- Keeps rain and dust out of a trough in a drone's frame that holds the power board (IP64).
- The trough is an open-topped beam, 299.4 × 92 mm outside. Its long walls are 3 mm thick and its end blocks 12 mm.
- A flat sheet deck lies 2 mm above the trough's rim. The deck rests on the frame, so this gap does not close any further.
- Measured from the trough's centre, the deck has an opening of 204 × 74 mm in the middle, or on the other beam 204 × 56 mm set 9 mm to one side.
- Two 8 mm tubes stand in the trough, 115 mm to either side of the centre and 35 mm off its long axis.
- The deck comes off for service, and the seal should come away with it.
- 600 a year.

The gap is fixed at 2 mm, and neither sheet nor beam is perfectly flat. Soft closed-cell foam, 3 mm thick, is squeezed by a third and still fills the low spots without bowing the deck.

It is die-cut as a single frame, so there are no joints at the corners to leak. Outside it matches the beam at 299.4 × 92 mm. The strip is 6 mm wide: 3 mm lies on the long wall, and 3 mm is spare inside for a deck that sits a little off. The inner edge then runs 40 mm from the long axis. That clears the tubes by 1 mm and either deck opening by 3 mm, so one cutting die serves both beams.

An adhesive face holds it to the deck, and it lifts off with it.

CAD program (CadQuery, mm):

```python
"""Beam gasket."""

import cadquery as cq

RAIL_IN = 150
BEAM_W = 92
BEAM_END = RAIL_IN - 0.3
GASKET_T = 3
GASKET_W = 6

result = (
    cq.Workplane("XY")
    .rect(2 * BEAM_END, BEAM_W)
    .extrude(GASKET_T)
    .edges("|Z")
    .fillet(1)
    .faces(">Z")
    .workplane(origin=(0, 0, GASKET_T))
    .rect(2 * (BEAM_END - GASKET_W), BEAM_W - 2 * GASKET_W)
    .cutThruAll()
)
```
